- Shows the operator of a tank floor scanner where across the track the plate is thin: 32 points of light on top of the sensing head.
- The lamps sit on a board inside, in one row at 10 mm pitch, centred on the head. Over each is a 4 mm window in the 3 mm top cover.
- Clear light pipes, 5 mm in diameter and 12 mm long, stand on the cover over the windows and must be held upright and sealed.
- Five M3 studs come up through the cover by 5 mm, at (-8.5, 0) and (±8.5, ±130) mm from the head's centre, the first figure along the travel. They also carry the lamp board.
- Two pairs of rails, 12 mm thick, end on the cover, 25.4 mm apart along the travel, at ±130 mm. The head is 343 mm wide across the travel.
- Water drips on it, and boots knock it. 40 a year.

Water must not follow the light into the head. The bar therefore has no open holes: each of its 32 bores, 5.1 mm for a 5 mm pipe, is filled by a glued pipe, and a 0.3 mm chamfer at the top helps the pipe in. The bar itself is bedded on the cover.

Its 12 mm height matches the pipes, so they end flush and a boot can't shear them off. The M3 threads in its underside are blind, 7.5 mm deep, which leaves 3 mm of metal above the drilled holes. They fall between the light bores in the row's direction.

The width of 25 mm fits between the rails' ends with 0.2 mm at each side, before paint. Paint on bar and rails, four faces at 0.05 mm, takes about 0.2 mm of the 0.4 mm in all, and flat bar can come 0.3 mm too wide, so any that measures over 25 mm is skimmed to size first. The bar is 343 mm long, with its ends bevelled 12 x 7 mm.

It is 6061 flat bar with milled ends, drilled, tapped and painted. Bores and threads are plugged for painting, since a coat of 0.05 mm would use up all the play round the pipes. Aluminium keeps the pipes apart, so one lamp doesn't light its neighbour.

The model, in build123d:

```python
"""Lamp bar."""

from build123d import *

PITCH = {3: 0.5, 4: 0.7, 5: 0.8, 6: 1.0, 8: 1.25}
SIDES = (-1, 1)
CORNERS = [(sx, sy) for sx in SIDES for sy in SIDES]
HEAD_W = 343
LAMP_BAR_L, LAMP_BEVEL_L, LAMP_BEVEL_H = 25, 12, 7
LAMPS = 32
LAMP_PITCH = 10
LAMP_HOLE = 5.1
PIPE_LEAD_IN = 0.3
LAMP_Y = [(k - (LAMPS - 1) / 2) * LAMP_PITCH for k in range(LAMPS)]
LAMP_THREAD = 7.5
LAMP_SCREWS = [(-8.5, 0), *((sx * 8.5, sy * 130) for sx, sy in CORNERS)]  # the odd one lets the board go on one way only
RAIL_T = 12
Z = Vector(0, 0, 1)
UP = (Align.CENTER, Align.CENTER, Align.MIN)


def on(point, way):
    """A place at the point with its z along way."""
    return Location(Plane(point, z_dir=way))


def holes(points, way, d, depth):
    with Locations(*[on(p, way) for p in points]):
        Cylinder(d / 2, depth, align=UP, mode=Mode.SUBTRACT)


def tapped(points, way, m, depth):
    """Blind threads, drilled three pitches deeper."""
    holes(points, way, m, depth)
    holes(points, way, m - PITCH[m], depth + 3 * PITCH[m])


def outline(corners):
    """A face through corners (x, y) or (x, y, radius)."""
    with BuildSketch() as sketch:
        with BuildLine():
            Polyline(*[c[:2] for c in corners], close=True)
        make_face()
        for x, y, radius in (c for c in corners if len(c) == 3):
            fillet(sketch.vertices().sort_by_distance((x, y, 0))[0], radius)
    return sketch.sketch


def lamp_bar_outline():
    half = [(HEAD_W / 2, 0), (HEAD_W / 2, RAIL_T - LAMP_BEVEL_H), (HEAD_W / 2 - LAMP_BEVEL_L, RAIL_T)]
    return outline(half + [(-x, y) for x, y in reversed(half)])


with BuildPart() as bar:
    extrude(Plane.YZ * lamp_bar_outline(), amount=LAMP_BAR_L / 2, both=True)
    holes([(0, y, 0) for y in LAMP_Y], Z, LAMP_HOLE, RAIL_T)
    chamfer(bar.edges().filter_by(GeomType.CIRCLE).group_by(Axis.Z)[-1], PIPE_LEAD_IN)
    tapped([(x, y, 0) for x, y in LAMP_SCREWS], Z, 3, LAMP_THREAD)

result = bar.part
```
